Needed: 60 a year of the member that joins a patient hoist's two floor rails and holds up its mast.

- The rails are 60 mm high, with inner faces 640 mm apart.
- The mast, 60 mm wide, stands against the middle of the front face. It leans 4° forward, away from the load, while the rails lie level. Two M12 bolts pull it on, 28 mm apart and 8 mm below the member's axis. Each runs in a steel sleeve of 20 mm outside diameter that passes right through.
- A 60 mm square stub stands on top, in the middle.
- The hoist's hook carries 1,200 N, up to 1,018 mm behind the member's axis and up to 250 mm to one side.
- With the load in the middle, the hook should sink by less than 5 mm through twist here.
- Indoor use.

The load hangs far behind the member, so it mainly twists: 1,200 x 1.018 = 1,220 N m, half to each rail. A closed tube suits that. I use 60 x 60 square tube in S355, which also gives mast and stub flat faces.

Stress is low. At a 4 mm wall the shear is 610,000 / (2 x 56² x 4) = 24 MPa, and twice that if a load to one side left one rail with all the twist. Twist decides the wall: each 320 mm half turns 0.0035 rad, which lowers the hook 3.5 mm. A 2.5 mm wall would give 5.2 mm.

The tube is sawn to 640 mm to fit between the rails and welded there, turned by 4° with its top forward, as its front face sets the mast's lean. Welded in square, it would put the hook 1,150 mm behind the axis. Two 20.2 mm holes through both walls take the sleeves, so the bolts cannot crush the tube. Holes are drilled in a jig, and the welded base is powder-coated.

The model, in CadQuery:

```python
"""Cross member. x runs along it, y forward to the mast, z up along the mast, which leans 4 degrees forward."""

import cadquery as cq

TUBE = 60
TUBE_R = 5
RAIL_X = 350
RAIL_IN = RAIL_X - TUBE / 2
MAST_SLEEVE = (20, 3.5)
CROSS_WALL = 4
MAST_BOLTS = [(-14, -8), (14, -8), (0, 66)]
CROSS_HOLES = MAST_BOLTS[:2]


def box_tube(plane, w, h, wall, r, start, end):
    section = cq.Workplane(plane).workplane(offset=start)
    outer = section.rect(w, h).extrude(end - start).edges("|X").fillet(r)
    inner = section.rect(w - 2 * wall, h - 2 * wall).extrude(end - start).edges("|X").fillet(r - wall)
    return outer.cut(inner)


ALONG_X = "YZ"

result = (
    box_tube(ALONG_X, TUBE, TUBE, CROSS_WALL, TUBE_R + 1, -RAIL_IN, RAIL_IN)
    .copyWorkplane(cq.Workplane("XZ", origin=(0, -TUBE / 2, 0)))
    .pushPoints(CROSS_HOLES)
    .circle((MAST_SLEEVE[0] + 0.2) / 2)
    .cutBlind(-TUBE)
)
```
